A 220 kg welding cart needs its two left-hand posts and a raised guard rail, which people also grab to push and steer it, with the grip between 1,250 and 1,350 mm above the workshop floor. Measured from that floor and from the front post's axis, the posts stand 765 mm apart, and 32 mm frame tubes meet them at right angles at heights of 199 and 1,099 mm, and the front post also at 650 mm, and are welded on, as are level members that run from post to post. Allow for a 500 N push or pull across the rail's plane, all of it on one post, in a workshop with spatter and knocks; 200 are needed a year.

Posts and rail can be one piece, so I bend a single S235 tube four times and have no weld where hands grip. The tube is 32 x 2 mm, like the frame tubes that meet it.

The grip's axis is at 1,301 mm, 202 mm above the upper frame tube. With the whole 500 N on one post, the bending moment is 101 N m. The tube's section modulus is 1,331 mm³, so the stress is 76 MPa against a yield of 235.

All four bends lie in one plane and share a radius of 64 mm, twice the tube's diameter, so one tool makes them all, with the tube turned over once after the slight first bend. The path's corners lie 18 mm forward and at 480 mm; with the bends in, the rail's axis leans 10 mm forward at the front, runs level to 464 mm and slopes down to the rear post. Both ends stop at 183 mm, level with the underside of the lower frame tubes, and stay open for plugs.

The model, in CadQuery:

```python
"""Rail. Both left posts and the raised rail over the deck."""

import cadquery as cq

TUBE_D, TUBE_WALL, TUBE_BEND = 32, 2, 64
CART_D = 765
LOW_Z = 199
MID_Y = 480
RAIL_Z, RAIL_KNEE, RAIL_LEAN = 1301, 1150, 18
TUBE_R = TUBE_D / 2
RAIL_PATH = ((0, 0, LOW_Z - TUBE_R), (0, 0, RAIL_KNEE), (0, -RAIL_LEAN, RAIL_Z), (0, MID_Y, RAIL_Z), (0, CART_D, RAIL_KNEE), (0, CART_D, LOW_Z - TUBE_R))
path = cq.Wire.makePolygon([cq.Vector(*p) for p in RAIL_PATH]).fillet(TUBE_BEND)

tube = (
    cq.Workplane("XY", origin=RAIL_PATH[0])
    .circle(TUBE_R)
    .circle(TUBE_R - TUBE_WALL)
    .sweep(path)
)

result = tube
```
